Small vacuum valves on a pumping station are opened by compressed air and shut by a spring. This part is the housing in which the air lifts the piston. Heights are measured from the top of the valve's body, along the stem.

- Air at 0.4 to 0.7 MPa lifts a 40 mm piston by 12 mm. Its underside rests at 15 mm.
- Guide and seal a 7.84 mm stem; the O-ring is 7.5 x 1.5.
- The body's top is 44.45 mm square, with M4 threads in two opposite corners of a 35 mm square. A bonnet 37.94 mm across stands 2 mm proud of it and must be held down.
- At 46 mm sits a cap with four M4 clearance holes on the same square. Its spring pushes with 225 to 330 N. It must stay caged when the actuator is removed, and be let out 25 mm under control.
- On one side, a pilot valve feeds air at 13.5 mm. Its two M3 screws are 18 mm apart, at 6 mm.
- 360 a year.

The housing must guide a stem, hold air and keep a loaded spring caged. I mill it from 44.45 mm square 6061-T6 bar and anodise it, so the stem runs on a hard surface. Bore and stem guide are cut in one set-up, which keeps them in line.

The 40 mm bore leaves walls of 2.2 mm. At 0.7 MPa the hoop stress is 0.7 x 40 / (2 x 2.2) = 6 MPa. Such a wall can't hold the pilot's screws, so their threads lie in the 12 mm floor. The 2 mm air hole enters just above that floor, under the resting piston.

The stem's seal lies in a groove that opens downward, and the bonnet closes it. A recess 2 mm deep centres the housing on the bonnet.

Two corner holes pass screws to the body. The other two are threaded only in their top 10 mm and clear below. M4 x 45 screws fit there if they are threaded to the head; the usual ones have only 20 mm of thread, and their plain shank would stop at the housing. The heads seat in the cap 8.5 mm above the housing, so 36.5 mm of screw reaches into it. Let out 25 mm, the screws still reach in by 11.5 mm and hold the cap by the whole thread. A 30 degree taper leads the piston's seal in.

The model, in CadQuery:

```python
"""KF25 valve cylinder."""

import math
import cadquery as cq

ROD_D = 8
BONNET_LIP = 2
ROD_GLAND = ROD_D + 2.4
BLEED_D = 2
ACTUATOR_H = 46
ACTUATOR_FLOOR = 12
CAGE_THREAD = 10
VALVE_CORNER = 4
PILOT_SCREW_Y = 9
PILOT_SCREW_Z = 6
PILOT_PORT_Z = 13.5
CLEAR = {4: 4.5}
PITCH = {3: 0.5}
DRILL_POINT = 140

chamber = 34
square = 44.45
screws = 35
bore = 40
lip_recess = chamber + 4.1


def point_length(d, point=DRILL_POINT):
    return d / 2 / math.tan(math.radians(point / 2))


def holes(d, points, z0, z1):
    """Holes along z."""
    return cq.Workplane("XY", origin=(0, 0, z0)).pushPoints(points).circle(d / 2).extrude(z1 - z0)


def tap(size, start, depth):
    """Blind thread along x, drilled two pitches deeper."""
    drill_d = size - PITCH[size]
    drill_depth = depth + 2 * PITCH[size]
    return (
        cq.Workplane("XY", origin=start)
        .polyline([
            (0, 0),
            (0, size / 2),
            (depth, size / 2),
            (depth, drill_d / 2),
            (drill_depth, drill_d / 2),
            (drill_depth + point_length(drill_d), 0),
        ])
        .close()
        .revolve(360, (0, 0, 0), (1, 0, 0))
    )


# Two screws on one diagonal hold the actuator on the body.
body_screws = [(-screws / 2, -screws / 2), (screws / 2, screws / 2)]
# Two on the other keep cap and spring on the cylinder, and stay in their threads until the spring is slack.
cage_screws = [(-screws / 2, screws / 2), (screws / 2, -screws / 2)]

face = -square / 2

# Lip recess, rod seal, rod hole and bore, with a taper in the mouth for the piston seal to pass
inside = (
    cq.Workplane("XZ")
    .polyline([
        (0, 0),
        (lip_recess / 2, 0),
        (lip_recess / 2, BONNET_LIP),
        (ROD_GLAND / 2, BONNET_LIP),
        (ROD_GLAND / 2, BONNET_LIP + 2),  # rod seal
        (ROD_D / 2, BONNET_LIP + 2),
        (ROD_D / 2, ACTUATOR_FLOOR),
        (bore / 2, ACTUATOR_FLOOR),
        (bore / 2, ACTUATOR_H - 1),
        (bore / 2 + math.tan(math.radians(30)), ACTUATOR_H),
        (0, ACTUATOR_H),
    ])
    .close()
    .revolve(360, (0, 0, 0), (0, 1, 0))
)

bleed = cq.Workplane("YZ", origin=(face, 0, PILOT_PORT_Z)).circle(BLEED_D / 2).extrude(8)

cylinder = (
    cq.Workplane("XY")
    .box(square, square, ACTUATOR_H, centered=(True, True, False))
    .edges("|Z")
    .fillet(VALVE_CORNER)
    .cut(inside)
    .cut(holes(CLEAR[4], body_screws, 0, ACTUATOR_H))
    .cut(holes(CLEAR[4], cage_screws, 0, ACTUATOR_H - CAGE_THREAD))
    .cut(holes(4, cage_screws, 0, ACTUATOR_H))
    .cut(bleed)
)
for y in (-PILOT_SCREW_Y, PILOT_SCREW_Y):
    cylinder = cylinder.cut(tap(3, (face, y, PILOT_SCREW_Z), 8))

result = cylinder
```
